We need the button in the middle of a toy robot's lit ear. It also keeps the ear together. Depths are from the lens's outer face, toward the head.

- The lens is 35 mm across with a 6 mm hole. At least 3 mm of it must glow all round the button.
- Behind the lens lie a hollow ring and the head's wall, which also has a 6 mm hole on the axis. The wall's inner face is 14.4 mm deep.
- It can be fixed only inside the head, before the head is closed.
- Lens and ring must stay put, but must not be squeezed.
- For a child of 3, a pull of 90 N must not free it (EN 71-1).
- Make 200,000 a year.

For a pull of 90 N I don't trust a snap fit, or glue that I can't inspect. I put a dome and a stem in one ABS moulding, and hold the stem with a washer and a thread-forming screw inside the head.

The stem is 5.5 mm at its foot and slightly thicker toward the dome, for draft. It ends 14.5 mm deep, 0.1 mm past the head's wall. The washer therefore tightens on the stem, and the lens keeps a little play.

The dome is 27 mm across and 6 mm high, which leaves 4 mm of lens round it, and is hollow with a 1.6 mm wall. The screw's hole runs on to 1.6 mm under the top. A solid stem there would leave a sink mark on the dome.

At the foot the stem has π/4 x (5.5² - 2.1²) = 20 mm², so 90 N is 4.5 MPa.

The part in CadQuery (millimetres):

```python
"""Ear cap. A dome on a stem. The washer under the stem's screw lies behind the head's wall.

Z runs outward along the ear's axis from the head's centre. The lens's outer face is at z = 55."""

import math
import cadquery as cq

WALL = 2
CASE_WALL = 1.6
RIB_DRAFT = 0.6
BOSS_D = 5.5
PILOT_D = 2.1
EAR_BASE = 42.6
EAR_TOP = 52
EAR_LENS_T = 3
EAR_CAP_D = 27
EAR_CAP_H = 6


def slope(degrees):
    return math.tan(math.radians(degrees))


def peg(d, tip, root):
    """A round post, d across at its tip and wider toward its root."""
    r = d / 2 + abs(root - tip) * slope(RIB_DRAFT)
    return turned([(0, tip), (d / 2, tip), (r, root), (0, root)])


def pilot(mouth, end, d=PILOT_D):
    """The hole for a thread-forming screw, d across at its mouth, with a lead-in."""
    lead = d / 10
    r = d / 2 - (end - mouth) * slope(RIB_DRAFT)
    return turned([
        (0, mouth - 1),
        (d / 2 + lead, mouth - 1),
        (d / 2 + lead, mouth),
        (d / 2, mouth + lead),
        (r, end),
        (0, end),
    ])


def turned(corners):
    """The outline (r, z) turned about Z."""
    return cq.Workplane("XZ").polyline(corners).close().revolve(360, (0, 0), (0, 1))


def ear_dome(inset):
    r, top = EAR_CAP_D / 2 - inset, EAR_CAP_H - inset
    return (
        cq.Workplane("XZ", origin=(0, 0, EAR_TOP + EAR_LENS_T))
        .moveTo(r, 0)
        .ellipseArc(r, top, 0, 90)
        .lineTo(0, 0)
        .close()
        .revolve(360, (0, 0), (0, 1))
        .rotate((0, 0, 0), (0, 0, 1), 70)
    )


foot = EAR_BASE - WALL - 0.1
result = (
    ear_dome(0)
    .cut(ear_dome(CASE_WALL))
    .union(peg(BOSS_D, foot, EAR_TOP + EAR_LENS_T + EAR_CAP_H - 1))
    .cut(pilot(foot, EAR_TOP + EAR_LENS_T + EAR_CAP_H - CASE_WALL))
)
```
